This upright wall joins the front skirt, deck and lift guide of a driverless pallet truck and carries its power electronics. Measure x rearwards from the steering axis and z from the floor. The wall meets the skirt at x -190, the deck's edge at z 337.5 to 352.5, and a guide channel at x 145 from z 255 up. A caster bracket joins it at z 165 to 185. Keep clear of the front cover, whose inside stands at x -188 just above the skirt and leans back to -185 at the deck, and of the lift rods' ends, which come forward to x 146 below the channel. A 25.7 mm boss at (40, 288) brings in 6 kN from the lift; the deck presses down with 5 kN. M4 screws hold seven units at (-117, 446), (47, 364), (-132, 281), (12, 219), (-62, 569), (62, 521), (74, 574), (132, 536), (74, 348), (132, 322), (74, 418), (132, 392), (74, 488) and (132, 462). A shelf rests at z 600, screwed at x ±55. Cable bundles cross near (0, 483) and (-150, 170). Battery plugs need open space at x -130 to -95, z 500 to 555. We need 150 a year.

One flat S355 plate can hold every position here, so I laser-cut the profile and the larger openings, then drill and tap the small holes. It is 10 mm thick, which carries the boss and leaves 2.5 mm either side of the M5 threads for the shelf in its top edge.

The boss gets a 26 mm hole. The upper cable slot, 114 x 44 mm, sits around z 483, between the rows of unit screws. The lower one is 88 x 30 mm and stands upright near the front.

Above z 470 the front edge is cut back to x -70, so the battery's plugs and leads stay open to the side. Below the guide channel the rear edge steps forward 12 mm, to x 133. One more 4 mm hole, at (126, 590), takes a cable clip.

The model, in CadQuery:

```python
"""Power cheek."""

import cadquery as cq

SIDES = (-1, 1)  # -1 is a unit's front screw, 1 its rear one
PITCH = {3: 0.5, 4: 0.7, 5: 0.8, 6: 1, 8: 1.25, 10: 1.5, 12: 1.75}  # ISO 261, coarse
FRONT = -195
SKIRT_T = 5
SKIRT_SIDE = 199
CHEEK_T, CHEEK_TOP, CHEEK_FRONT = 10, 600, -70
DECK_Z, DECK_T, DECK_FRONT = 337.5, 15, -178
CHANNEL_X = 145
CHANNEL_LOW = 255
ANCHOR_AT = (40, 288)
LINK_PIN_D = 20


def plate(points, thickness):
    """A plate about the XZ plane from a closed outline; a third number is that corner's radius."""
    body = cq.Workplane("XZ").polyline([p[:2] for p in points]).close().extrude(thickness / 2, both=True)
    for p in points:
        if len(p) > 2:
            body = body.edges(cq.selectors.NearestToPointSelector((p[0], 0, p[1]))).fillet(p[2])
    return body


def tapped(body, m, points, depth):
    """Blind threads, drilled three pitches deeper."""
    body = body.pushPoints(points).hole(m, depth)
    return body.pushPoints(points).hole(round(m - PITCH[m], 1), depth + 3 * PITCH[m])


DECK_TOP = DECK_Z + DECK_T
TRACTION_DRIVE, STEERING_DRIVE, CONVERTER = (-35, 405, 150, 100, 48), (-60, 250, 130, 80, 40), (0, 545, 110, 66, 28)
CONTACTORS, CONTACTOR, FUSE_BOX = [(103, z) for z in (335, 405, 475)], (44, 44, 56), (103, 555, 44, 56, 30)
PANEL_SCREW_X = (-55, 55)
UPPER_WAY = ((0, 483), 114, 44)
LOWER_WAY = ((-150, 170), 88, 30)
LEAD_CLIP = (126, 590)  # the screw of a fork lead's clip


def unit_screws(x, z, length, high, *_):
    """Two screws in the ears of a boxed unit, on a diagonal."""
    return [(x + s * (length / 2 + 7), z - s * (high / 2 - 9)) for s in SIDES]


POWER_SCREWS = [p for unit in (TRACTION_DRIVE, STEERING_DRIVE, CONVERTER, FUSE_BOX, *[(*at, *CONTACTOR) for at in CONTACTORS]) for p in unit_screws(*unit)]

CHEEK_OUTLINE = [
    (FRONT + SKIRT_T, 60),
    (CHANNEL_X - 12, 60, 10),
    (CHANNEL_X - 12, CHANNEL_LOW - 12),
    (CHANNEL_X, CHANNEL_LOW),
    (CHANNEL_X, CHEEK_TOP),
    (CHEEK_FRONT, CHEEK_TOP, 5),
    (CHEEK_FRONT, 470, 20),
    (-135, 450, 20),
    (DECK_FRONT, DECK_TOP + 10),
    (DECK_FRONT, SKIRT_SIDE + 6),
    (FRONT + SKIRT_T, SKIRT_SIDE - 6),
]

part = (
    plate(CHEEK_OUTLINE, CHEEK_T)
    .copyWorkplane(cq.Workplane("XZ"))
    .pushPoints([UPPER_WAY[0]])
    .slot2D(*UPPER_WAY[1:])
    .cutThruAll()
    .pushPoints([LOWER_WAY[0]])
    .slot2D(*LOWER_WAY[1:], 90)
    .cutThruAll()
    .pushPoints([ANCHOR_AT])
    .circle((LINK_PIN_D + 6) / 2)
    .cutThruAll()
    .pushPoints([LEAD_CLIP, *POWER_SCREWS])
    .circle(4 / 2)
    .cutThruAll()
    .copyWorkplane(cq.Workplane("XY", origin=(0, 0, CHEEK_TOP)))
)

result = tapped(part, 5, [(x, 0) for x in PANEL_SCREW_X], 12)
```
